Six ball joints have to be mounted on aluminium plates at a slight angle. Design the piece between joint and plate.

Datum: the floor of a pocket in the plate, 60.1 mm square, 2 mm deep, with 5.5 mm corners. The ball's centre lies 38 mm above the middle of that floor. The joint's axis passes through it and leans 2° from the normal, toward +x. The joint ends in a flat flange, 50 mm across and 24 mm from the ball's centre, and a stem M20 x 1, 11 mm long. A key reaches the stem's end through a window in the plate. The plate has four holes for M6 on a 44 mm square.

The leg pushes and pulls with up to 5,500 N. It swings 45° each way about the joint's axis and so leans as much as 47° from the normal, so part of that force runs sideways. Clean and dry surroundings.

The load reverses on an M20 x 1 thread and four M6 threads in a piece only about 14 mm thick. Steel C45 holds them well; it is milled from bar and blackened.

The body is 60 mm square with 6 mm corners, so that it drops into the pocket, which takes the side force. The top face is milled on an angle plate at 2°. It lies 24 mm from the ball's centre along the leaning axis, so the block is 15.0 mm high on one side and 12.9 on the other. The M20 x 1 thread is square to that face and goes right through, for the key.

Four M6 threads on the 44 mm square run through too, with at least 13 mm of metal, over two diameters.

At 47° lean, 5,500 N gives 4.0 kN sideways at 38 mm height. It's worst along a diagonal of the square, where a single M6, 31 mm from the middle, takes 2.5 kN from the tilting moment. Together with the direct pull, it sees about 3.4 kN, or 170 MPa.

CAD program (build123d, mm):

```python
"""Large wedge seat."""

import math
from build123d import *

STAND = 38  # joint plane to the faces that blocks and seats stand on
CORNER_R = 6
SHOULDER = 24  # ball centre to the face of its seat


class LARGE:
    """Sizes of the outer legs of modules 1 and 2, and of their joints."""
    name = drive = unit = "Large"
    side, corner, bore = 64, 5, 46
    slide_play = 0.12
    slots, slot_faces = (-10, 10), (0, 180)
    tie, tie_at, tie_length, cap_screw, cap_screw_length = 6, 24, 85, 6, 20
    cover, case, case_wall, case_room, case_width, hood = 6, 40, 9, 38, 64, 0
    cover_screw, cover_screw_length = 4, 16
    # 5GT belt, 15 wide, on two pulleys; it works at up to 420 N of pull, which is 7,500 N of thrust
    tooth, teeth, belt_teeth, belt_width = 5, 20, 56, 15
    belt_back, belt_land, tooth_depth = 1.2, 0.6, 1.9
    pulley_flange, pulley_rim, pulley_face, hub, hub_length, set_screw_length = 36, 1.5, 17, 26, 8, 4
    pulley_top = 29.5
    # 16 x 5 ball screw on a pair of 7201 bearings
    screw, lead, journal, drive_end, drive_key = 16, 5, 12, 10, 3
    journal_collar = 0
    screw_kn, nut_grams = 13.5, 190
    bearing_type, bearing, bearing_pair, nut_room, shim_bore = "7201 B", 32, 20, 24, 22
    nut, nut_length, nut_thread, nose = 32, 36, (26, 1.5), 12
    rod, rod_bore, stud_thread, stud_thread_length = 30, 18, (20, 1.5), 20
    rod_bush, wiper = (34, 20), (40, 5)
    cap, cap_spigot = 14, 13
    # 400 W drive: 60 square, pilot 50, holes on 70, shaft 14
    # The motor would give 13,000 N; its current is limited to spare the belt and the joints. Module 1 asks 3,500 N bent in one plane.
    watts, gearing, thrust, peak = 400, 10, 5000, 5500
    motor, pilot, motor_circle, motor_screw, motor_screw_length, shaft, shaft_key = 60, 50, 70, 5, 20, 14, 5
    motor_flange, gearhead, adapter, motor_length, encoder = 12, 30, 0, 143, 22
    grams = {"gearhead": 620, "motor": 1650, "encoder": 70, "output shaft": 70}
    # universal joint
    fork_arm, fork_height, fork_throat, fork_back, fork_radius = 13, 50, 63, 16, 6.5
    stem, stem_fillet, stem_bush, stem_thread, stem_thread_length = 30, 2.5, (34, 16, 42), (16, 1.5), 26
    pin, pin_length, pin_bush, pin_head, pin_screw_length = 15, 21.5, (17, 9, 23), (24, 4), 16
    block, block_length, block_screw, block_holes = 62, 48, 8, (18, 44)
    overhang, block_holes_at = 10, 31
    # ball joint
    ball, neck, neck_length, neck_blend, collar, collar_flats, stud_length = 34, 11, 22, 1, 24, 21, 34
    housing, housing_top, socket_top, socket_thread, socket_stem, socket_key = 50, 11, 6, (42, 1), (20, 1), 10
    seat, seat_screw, seat_holes, wedge = 60, 6, 44, 2
    side_holes, side_hole_pitch, side_hole, side_hole_depth = 5, 44, 4, 5  # tapped, along the barrel's sides
    finish = {"case": "#3c3c3e anodised", "housing": "#d2d2ce anodised", "barrel": "#cbcbc6 anodised", "cap": "#222224 anodised", "gearhead": "#222224 paint", "motor": "#c4c4c0 paint"}


def sin(degrees):
    return math.sin(math.radians(degrees))


def cos(degrees):
    return math.cos(math.radians(degrees))


def tan(degrees):
    return math.tan(math.radians(degrees))


def grid(dx, dy, x=0):
    return [(x + i * dx / 2, j * dy / 2) for i, j in ((1, 1), (-1, 1), (-1, -1), (1, -1))]


def seat_shift(s, wedge):
    """How far a wedge seat lies inward of its ball."""
    return round(STAND * tan(wedge) - 1) if wedge else 0


s = LARGE
wedge = LARGE.wedge

ball = Vector(seat_shift(s, wedge), 0, STAND)
axis = Vector(sin(wedge), 0, cos(wedge))
face = Plane(ball - axis * SHOULDER, (cos(wedge), 0, -sin(wedge)), axis)
with BuildPart() as part:
    with BuildSketch():
        RectangleRounded(s.seat, s.seat, CORNER_R)
    extrude(amount=SHOULDER)
    split(bisect_by=face, keep=Keep.BOTTOM)
    with Locations(face):
        Hole(s.socket_stem[0] / 2)
    with Locations(*grid(s.seat_holes, s.seat_holes)):
        Hole(s.seat_screw / 2)

result = part.part
```
